When a robot's swing axis overruns, something on the turret has to strike the rubber buffer on the base. That something is your part.

Datum: the swing axis, with the floor at z = 0. The turret offers a flat vertical pad 200 mm in front of the axis, 124 mm wide, with four M8 threads at z = 217, placed 16 and 44 mm to either side of the middle. The buffers are 25 mm across, centred at z = 178 and about 207 mm from the axis. They expect a flank 15 mm from your centreline. The base's top passes beneath at z = 162. Behind each buffer its lug rises to z = 192, and above the pad's flat face a lip of the turret stands out from z = 232; whatever reaches out over the lugs must clear them, and all of it must stay under the lip.

The drive's peak of 2,450 N m pushes with 11.8 kN at the buffer, and this must leave no mark. In a harder crash the part should give way before the turret does, and be quick to replace. We need 300 a year, plus spares.

A flat plate does this job: a bar across the pad with a tongue hanging down to the buffers. It is laser-cut from 15 mm S235, drilled and painted. Mild steel bends a long way before it breaks, which is what a sacrificial piece should do.

The tongue ends at z = 168, 6 mm above the base. Its flanks widen upward, and stand about 15 mm from the middle at the buffer's upper edge. At the root it is about 34 mm wide. The 11.8 kN push gives 11,800 x 22 / (15 x 34² / 6) = 90 MPa, well under the steel's 235.

Bending starts near 30 kN, and the tongue folds at about 15 x 34² / 4 x 235 / 22 = 46 kN. The outer screws then carry about 21 kN each, still below what a class 12.9 M8 takes in shear, some 0.6 x 1,220 x 36.6 = 26.8 kN. But 235 MPa is the least that S235 may have. Plate of 300 MPa is common; it folds only at 59 kN, with about 27 kN on each outer screw, so the screws may shear first and leave their stubs in the turret. The tongue as drawn is too strong, and its flanks must become parallel, 15 mm from the middle all the way up. The push then acts 25 mm below the root and gives 11,800 x 25 / (15 x 30² / 6) = 131 MPa, which still leaves no mark. Even at 300 MPa the tongue folds at 15 x 30² / 4 x 300 / 25 = 40 kN, with under 19 kN on each outer screw, and goes first. The bar is 116 mm wide, to spread the four screws. Fillets of 8 mm ease the inner corners.

The part in build123d (millimetres):

```python
"""Stop dog, drawn lying flat: x runs across the pad, y is the height above the floor, and z = 0 is the face that lies on the pad."""

import math
from typing import NamedTuple
from build123d import *

class Holes(NamedTuple):
    """Holes made from the side `way`, from a face at `at`. kind: drill, ream, tap, or sink (flat bottom). over: metal above that face.
    swing: the angle and the centre about which they are turned in plan."""
    way: str
    at: float
    spots: list
    d: float
    depth: float
    kind: str = "drill"
    through: bool = False
    over: float = 0
    fine: float = 0
    swing: tuple = (0, (0, 0))

    @property
    def pitch(self):
        return self.fine or SCREW_SIZES[self.d].pitch

    @property
    def drilled(self):
        return self.depth + (3 * self.pitch if self.kind == "tap" and not self.through else 0)

    @property
    def places(self):
        angle, centre = self.swing
        return [Pos(centre) * Rot(0, 0, angle) * facing(self.way, self.at, spot).location for spot in self.spots]


class Seat(NamedTuple):
    """A round bore or face, cut from the side `way` between the levels top and floor. lead: chamfer at its mouth. island: what stays in its middle."""
    way: str
    spot: tuple
    d: float
    top: float
    floor: float
    lead: float = 0
    island: float = 0


class Flat(NamedTuple):
    """A face or pocket with an outline of (a, b, radius) corners, cut from the side `way` between the levels top and floor."""
    way: str
    corners: list
    top: float
    floor: float


class Screw(NamedTuple):
    pitch: float
    head: float
    key: float
    hole: float
    sink: float


CENTRE = (0, 0)
SCREW_SIZES = {3: Screw(0.5, 5.5, 2.5, 3.4, 6.5), 4: Screw(0.7, 7, 3, 4.5, 8), 5: Screw(0.8, 8.5, 4, 5.5, 10), 6: Screw(1, 10, 5, 6.6, 11),
               8: Screw(1.25, 13, 6, 9, 15), 10: Screw(1.5, 16, 8, 11, 18), 12: Screw(1.75, 18, 10, 13.5, 20)}  # ISO 4762, ISO 273
DOG_FACE, DOG_SHEET, DOG_Z = 200, 15, 217
DOG = [(-12, 168, 5), (12, 168, 5), (17, 204, 8), (58, 204, 10), (58, 230, 10), (-58, 230, 10), (-58, 204, 10), (-17, 204, 8)]  # in a crash its tongue bends and takes up the blow; it is then renewed
TURRET_DOG_TAPS = Holes("+X", DOG_FACE, [(y, DOG_Z) for y in (-44, -16, 16, 44)], 8, 13, "tap")
DOG_HOLES = Holes("+Z", DOG_SHEET, TURRET_DOG_TAPS.spots, 9, DOG_SHEET, through=True)
WAYS = {sign + name: Vector(*way) * (1 if sign == "+" else -1) for name, way in (("X", (1, 0, 0)), ("Y", (0, 1, 0)), ("Z", (0, 0, 1))) for sign in "+-"}


def across(axis, at):
    """The plane square to an axis, whose sketch coordinates are the two others: (y, z), (x, z) or (x, y)."""
    return {"X": Plane.YZ.offset(at), "Y": Plane.XZ.offset(-at), "Z": Plane.XY.offset(at)}[axis[-1]]


def facing(way, at, spot=CENTRE):
    """The plane at a spot that looks along `way`."""
    plane = across(way, at)
    return Plane(plane.from_local_coords(tuple(spot)), plane.x_dir, WAYS[way])


def inset_corners(corners, inset):
    """Corners, given anticlockwise, with every edge moved in by inset (one number, or one for the edge after each corner)."""
    insets = inset if isinstance(inset, list) else [inset] * len(corners)
    points = [Vector(a, b) for a, b, _ in corners]
    ways = [(q - p).normalized() for p, q in zip(points, points[1:] + points[:1])]
    moved = []
    for k, (_, _, radius) in enumerate(corners):
        turn = ways[k - 1].cross(ways[k]).Z
        point = points[k] + (ways[k] * insets[k - 1] - ways[k - 1] * insets[k]) / turn
        moved.append((point.X, point.Y, radius and max(radius - math.copysign(1, turn) * (insets[k - 1] + insets[k]) / 2, 1)))
    return moved


def contour(corners, inset=0):
    """A polygon with rounded corners."""
    corners = inset_corners(corners, inset) if inset else corners
    points, bends, edges = [Vector(a, b) for a, b, _ in corners], [], []
    for k, (point, (_, _, radius)) in enumerate(zip(points, corners)):
        back, on = (points[k - 1] - point).normalized(), (points[(k + 1) % len(points)] - point).normalized()
        half = math.radians(back.get_angle(on)) / 2
        leg = radius / math.tan(half)
        bends.append((point + back * leg, radius and point + (back + on).normalized() * (radius / math.sin(half) - radius), point + on * leg))
    for (start, middle, end), following, (_, _, radius) in zip(bends, bends[1:] + bends[:1], corners):
        if radius:
            edges.append(Edge.make_three_point_arc(start, middle, end))
        if (end - following[0]).length > 1e-6:
            edges.append(Edge.make_line(end, following[0]))
    return Face(Wire(edges))


def prism(axis, corners, start, end, mode=Mode.ADD, shape=contour):
    return extrude(across(axis, start) * shape(corners), end - start, dir=WAYS["+" + axis[-1]], mode=mode)


def turned(profile, plane=Plane.XY, mode=Mode.ADD):
    """Revolves (radius, height) or (radius, height, fillet) points about the plane's normal."""
    section = Plane.XZ * contour([(*point, 0)[:3] for point in profile])
    return revolve(plane * section, Axis(plane.origin, plane.z_dir), mode=mode)


def cut(*features):
    """Machines Holes, Seats and Flats into the part that is being built."""
    for feature in features:
        if isinstance(feature, Flat):
            prism(feature.way, feature.corners, feature.floor, feature.top + (1 if feature.way[0] == "+" else -1), Mode.SUBTRACT)
        elif isinstance(feature, Seat):
            r, depth, lead = feature.d / 2, abs(feature.top - feature.floor), feature.lead
            mouth = [(r, -lead), (r + lead, 0), (r + lead, 0.5)] if lead else [(r, 0.5)]
            turned([(feature.island / 2, -depth), (r, -depth), *mouth, (feature.island / 2, 0.5)], facing(feature.way, feature.top, feature.spot), Mode.SUBTRACT)
        else:
            r, core = feature.d / 2, (feature.d - feature.pitch) / 2 if feature.drilled > feature.depth else 0
            floor = [(0, -feature.drilled), (core, -feature.drilled), (core, -feature.depth)] if core else [(0, -feature.depth)]
            tool = turned([*floor, (r, -feature.depth), (r, feature.over + 0.5), (0, feature.over + 0.5)], mode=Mode.PRIVATE)
            add([place * tool for place in feature.places], mode=Mode.SUBTRACT)


with BuildPart() as dog:
    prism("Z", DOG, 0, DOG_SHEET)
    cut(DOG_HOLES)

result = dog.part
```
